- Base under three servos in a small walking robot's pelvis. The middle one turns the waist above, the outer two turn the legs below.
- Datum: middle axis, y forward, z = 0 on the servos' seat. Axes at x = -33, 0 and 33.
- Each case: 32 wide, y = 11.5 to -38.5. M2 threads beside its axis at ±13.5 (y = -6.5, -14.5, -22.5, -30.5) and ±8 (y = -36).
- Below the seat: a spine 18 wide, 1.3 proud, back to y = -26. The outer horns are 22 across. The middle case has two sockets for plugs 10 wide, at x = ±5.3, y = -15.5.
- A yoke sits on each outer horn's face, 4.5 down. A thrust ring 30 x 22.4 x 2.6, with shims of 0.1 to 0.5, runs 0.05 to 0.1 free between this part and the yoke.
- Leads pass at (±50, 0) and (-16.5, -38).
- Load: 18 N and 0.8 N m of tilt at either outer axis.
- Shell inside: x = ±51, y = -40 to 15.5.
- Indoors; 30 a year.

The gap under the seat sets the thickness. Of 4.5 mm, the ring takes 2.6 and a middling shim 0.3; 1.52 mm sheet leaves 0.08 free. I take 5052-H32, laser-cut and left flat, since every neighbour lies in one plane.

The plate is 98 x 54.5 mm. Its front edge runs to y = 15, so that it backs the rings' full radius there. Each axis has the same opening: a 23.2 mm circle for the horn, running into a slot for plugs and spine. That leaves 9.8 mm of metal between neighbouring circles.

Four 2.4 mm holes hold each servo, two in the wide rows and two at the tail. Tilt of 0.8 N m across rows 27 mm apart puts about 30 N on a row, little for M2 screws.

The edge is notched 2.5 mm deep at both sides and 4.3 mm at the rear, where the leads come down.

The model, in FreeCAD:

```python
"""Pelvis frame. The yaw servos of hips and waist stand on it side by side. Its edge is cut back where the leads come down.
Here z = 0 lies 28.3 below the servos' seat, which is the plate's top; x and y are the brief's."""

import math
import FreeCAD as App
import Part
from FreeCAD import Vector

SHEET = 1.52  # 5052-H32
PLAY = 0.3  # round a printed or laser-cut seat
M2_CLEAR = 2.4
SERVO_HALF = 16.0
SERVO_TAIL = 38.5
SPINE_HALF = 9.0
SPINE_END = 26.0
HORN_D = 22.0
ROW = 13.5  # flange holes, each side of the middle
STATIONS = (6.5, 14.5, 22.5, 30.5)  # flange holes, from the axis
TAIL_ROW, TAIL_STATION = 8.0, 36.0
SOCKET_X, SOCKET_AT = 5.3, 15.5  # two sockets side by side in the back face
PLUG_LONG = 10.0
RING_D = 30.0
YAW_X = 33.0
PELVIS_DECK = 28.3  # top of the frame
YAW_SCREWS = [(x, -STATIONS[1]) for x in (-ROW, ROW)] + [(x, -TAIL_STATION) for x in (-TAIL_ROW, TAIL_ROW)]
TAIL_WAY = (YAW_X / 2, 0.3 - SERVO_TAIL)  # between two yaw servos' tails


def rounded(*corners):
    """A prism through the sheet, on a polygon of corners (u, v) or (u, v, radius)."""
    points, arcs = [Vector(c[0], c[1], PELVIS_DECK - SHEET) for c in corners], []
    for k, (point, corner) in enumerate(zip(points, corners)):
        radius = corner[2] if len(corner) > 2 else 0
        back, on = (points[k - 1] - point).normalize(), (points[(k + 1) % len(points)] - point).normalize()
        half = back.getAngle(on) / 2
        run = radius / math.tan(half)
        middle = point + (back + on).normalize() * (radius / math.sin(half) - radius)
        arcs.append((point + back * run, middle, point + on * run))
    edges = []
    for (start, middle, end), (following, _, _) in zip(arcs, arcs[1:] + arcs[:1]):
        if (end - start).Length > 1e-6:
            edges.append(Part.Arc(start, middle, end).toShape())
        if (following - end).Length > 1e-6:
            edges.append(Part.LineSegment(end, following).toShape())
    return Part.Face(Part.Wire(edges)).extrude(Vector(0, 0, SHEET))


def rect(u0, u1, v0, v1, radius=0.0):
    return rounded((u0, v0, radius), (u1, v0, radius), (u1, v1, radius), (u0, v1, radius))


def disc(d, u=0.0, v=0.0):
    return Part.makeCylinder(d / 2, SHEET, Vector(u, v, PELVIS_DECK - SHEET))


def both(*corners):
    """The corners of one half of an outline, and their mirror images about u = 0."""
    return [*corners, *((-c[0], *c[1:]) for c in reversed(corners))]


def spine_way(u=0.0, v=0.0, tail=-1):
    """Room in a frame for a servo's horn, the spine of its case and its plug."""
    wide, narrow = SOCKET_X + PLUG_LONG / 2 + PLAY, SPINE_HALF + PLAY
    slot = rounded(*both((wide, 0), (wide, tail * (SOCKET_AT + 3)), (narrow, tail * (SOCKET_AT + 5)), (narrow, tail * (SPINE_END + PLAY), 1)))
    horn = disc(HORN_D + 1.2)
    horn.rotate(Vector(0, 0, 0), Vector(0, 0, 1), tail * 90)  # the seam falls inside the slot
    way = horn.fuse(slot).removeSplitter()
    way.translate(Vector(u, v, 0))
    return way


edge = YAW_X + SERVO_HALF
frame = rounded(*both((edge, -SERVO_TAIL - 1, 5), (edge, RING_D / 2, 10)))
for axis in (-YAW_X, 0, YAW_X):
    frame = frame.cut([spine_way(axis)] + [disc(M2_CLEAR, axis + x, y) for x, y in YAW_SCREWS])
ways = [
    rect(edge - 2.5, edge + 3, -4, 4, 2),
    rect(-edge - 3, 2.5 - edge, -4, 4, 2),
    rect(-TAIL_WAY[0] - 3.5, 3.5 - TAIL_WAY[0], -SERVO_TAIL - 4, TAIL_WAY[1] + 3, 2),
]
frame = frame.cut(ways).removeSplitter()

result = frame
Part.show(result)
```
